In a robot joint's brake, a slip clutch is squeezed by a wave spring. The torque at which it slips is set once on a gauge, by moving the part that backs the spring, and must then stay set.

Datum: the spring's outer face at nominal setting, z = 0, away from the clutch.

- Shaft: M18 × 0.5 thread, ground journals nearby, 3,030 rpm. The thread must not be damaged, as the setting may be repeated.
- Spring: 24 mm inside, 31 mm outside, 2.1 mm free and 1.2 mm high when set, 21 to 85 N depending on joint size.
- Travel: 0.4 mm either way.
- The next part on the thread can come down to z 3.7.
- The brake hub, which carries the clutch, ends at z -0.4, inside the spring, and so limits the travel inward.
- A fixed brake tower leaves a radius of 17.8 mm free.
- Tools reach it only from the side.
- Six per arm, 6,000 a year.

A fine thread is already there, so a ring nut gives the adjustment. The spring is squeezed by 0.9 mm. A fifth of a turn moves the nut 0.1 mm and changes the force by 11 %, fine enough for a torque gauge.

Screwed in by the full 0.4 mm, the strongest spring gives 85 × 1.3 / 0.9 = 123 N. For that 6061-T6 is strong enough, and it is quick to turn. Thread and faces are cut in one chucking, so the nut presses squarely on the spring.

The outside is 32 mm, which covers the 31 mm spring and clears the tower by 1.8 mm. The thickness is 3.2 mm: with 0.4 mm of travel it reaches z 3.6, just short of its neighbour.

A radial M2 hole takes a lock screw. The 7 mm from rim to thread match a 6 mm screw with a 1 mm brass tip, which holds without marking the steel thread. Three radial holes, 1.6 mm across and 3 mm deep, take a tommy bar from the side.

CAD program (build123d, mm):

```python
"""Clutch nut. It stands clear of the brake hub and bears on the wave spring alone, which sets the slip torque.

The brief's datum, the spring's outer face, lies at z = 70.9 here; z points the same way, away from the clutch.
"""

import math
from build123d import *

EDGE = 0.3
TAIL_R = 9
CLUTCH_Z = 67.2
FRICTION_T = 0.5
STAR_T = 1.5
CLUTCH_SPRING_H = 1.2
STAR_TOP = CLUTCH_Z + FRICTION_T + STAR_T
CLUTCH_TOP = STAR_TOP + FRICTION_T
NUT_Z = CLUTCH_TOP + CLUTCH_SPRING_H
NUT_R = 16
NUT_T = 3.2
LOCK_M = 2
TOMMY_D = 1.6
TOMMY_DEPTH = 3
TOMMY_ANGLES = (90, 180, 270)


def polar(r, angle, z=0):
    return Vector(r * math.cos(math.radians(angle)), r * math.sin(math.radians(angle)), z)


def radial(r, angle, z):
    """A place on a round wall, its z pointing outward."""
    return Plane(polar(r, angle, z), x_dir=(0, 0, 1), z_dir=polar(1, angle)).location


def chamfered(corners):
    """An outline from corners (r, z) or (r, z, chamfer)."""
    points = []
    for k, corner in enumerate(corners):
        if len(corner) == 2:
            points.append(corner)
            continue
        for other in (corners[k - 1], corners[(k + 1) % len(corners)]):
            share = corner[2] / math.dist(corner[:2], other[:2])
            points.append(tuple(corner[i] + (other[i] - corner[i]) * share for i in (0, 1)))
    return points


def section(corners):
    """The half section of a round piece, to be revolved about z."""
    with BuildSketch(Plane.XZ) as sketch:
        with BuildLine():
            Polyline(*chamfered(corners), close=True)
        make_face()
    return sketch.sketch


def drill(places, d, depth):
    """Holes that run from each place down its z."""
    with Locations(*places):
        Cylinder(d / 2, depth, align=(Align.CENTER, Align.CENTER, Align.MAX), mode=Mode.SUBTRACT)


def nut_hole(foot, angle=0):
    """A radial hole in a nut on the shaft's tail: the lock screw's, or one for a tommy bar."""
    return radial(NUT_R, angle, foot + NUT_T / 2)


def clutch_nut_outline():
    return [(TAIL_R, NUT_Z, EDGE), (NUT_R, NUT_Z, EDGE), (NUT_R, NUT_Z + NUT_T, EDGE), (TAIL_R, NUT_Z + NUT_T)]


outline = clutch_nut_outline()
foot = NUT_Z

with BuildPart() as part:
    revolve(section(outline), Axis.Z)
    drill([nut_hole(foot)], LOCK_M, NUT_R)
    drill([nut_hole(foot, angle) for angle in TOMMY_ANGLES], TOMMY_D, TOMMY_DEPTH)

result = part.part
```
